In a hand exoskeleton, a flat strip from the wrist ends on a plate over the back of the hand, and the plate must be able to turn under it. This part is the journal of that joint and the nut for its M3 x 10 screw. Heights are measured down from the washer under the strip. The plate has a 4.8 mm bore from 0.1 to 7.8 mm, through a boss 7 mm in diameter at its lower end. A finger's root turns on that boss with a 7.5 mm hole, its lower face also at 7.8 mm, and must not drop off. The screw comes from above and reaches 5 mm below the washer. Allow 42 N across the axis, small swings of up to 10 degrees, and sweat. Each device has two, so 80 a year.

The screw has to be drawn tight while the plate still turns, so the bush must bottom on the washer before it pinches anything. I make the journal 7.9 mm long, which leaves 0.1 mm of play at each end of the plate's bore.

Its diameter is 4.6 mm in the 4.8 mm bore. That leaves 0.8 mm of steel outside the M3 thread, and 42 N over 4.6 by 7.7 mm is only 1.2 MPa on the plate.

At the bottom a flange of 9 mm diameter, 0.8 mm thick, overlaps the finger root's 7.5 mm hole by 0.75 mm all round and keeps it on the boss.

A bush that is round all over gives no tool a hold, and can turn with the screw instead of letting it be drawn tight. So a screwdriver slot runs right across the flange's lower face, 1.2 mm wide and 0.5 mm deep, which leaves 0.3 mm of flange above the slot.

A round part with a thread right through it is a plain turning job, and the slot takes one saw cut more. Free-cutting steel would make the small tapped hole easy, but blackening keeps sweat off it only while its oil lasts, and then the journal rusts. Stainless steel 303 cuts at only about half the speed, which hardly matters for 80 bushes a year, and stands sweat far better, so the bush is to be made of that.

CAD program (FreeCAD, mm):

```python
"""Pivot bush. Z is 0 on the flange's lower face and runs up to the washer, at 8.7."""

import FreeCAD as App
import Part
from FreeCAD import Vector

BUSH_FLANGE_T = 0.8
BUSH_CHAMFER = 0.1
PIVOT_D = 4.6
PIVOT_FLANGE_D = 9
PIVOT_SLOT_W = 1.2
PIVOT_SLOT_DEPTH = 0.5
PIVOT_PLAY = 0.1
BACK_T = 2.6
BLOCK_EYE_T = 5
PIVOT_L = BACK_T + BLOCK_EYE_T + 3 * PIVOT_PLAY

d = PIVOT_D
hole = 3
length = PIVOT_L
flange_d = PIVOT_FLANGE_D
flange_t = BUSH_FLANGE_T

r, end = d / 2, flange_t + length
flange = Part.makeCylinder(flange_d / 2, flange_t)
barrel = Part.makeCylinder(r, end - BUSH_CHAMFER)
tip = Part.makeCone(r, r - BUSH_CHAMFER, BUSH_CHAMFER, Vector(0, 0, end - BUSH_CHAMFER))
part = flange.multiFuse([barrel, tip]).removeSplitter()
part = part.cut(Part.makeCylinder(hole / 2, end + 2, Vector(0, 0, -1)))

slot_l = flange_d + 1
slot = Part.makeBox(slot_l, PIVOT_SLOT_W, 2 * PIVOT_SLOT_DEPTH, Vector(-slot_l / 2, -PIVOT_SLOT_W / 2, -PIVOT_SLOT_DEPTH))
part = part.cut(slot)  # a screwdriver holds the bush here while its screw is drawn tight

result = part.removeSplitter()
Part.show(result)
```
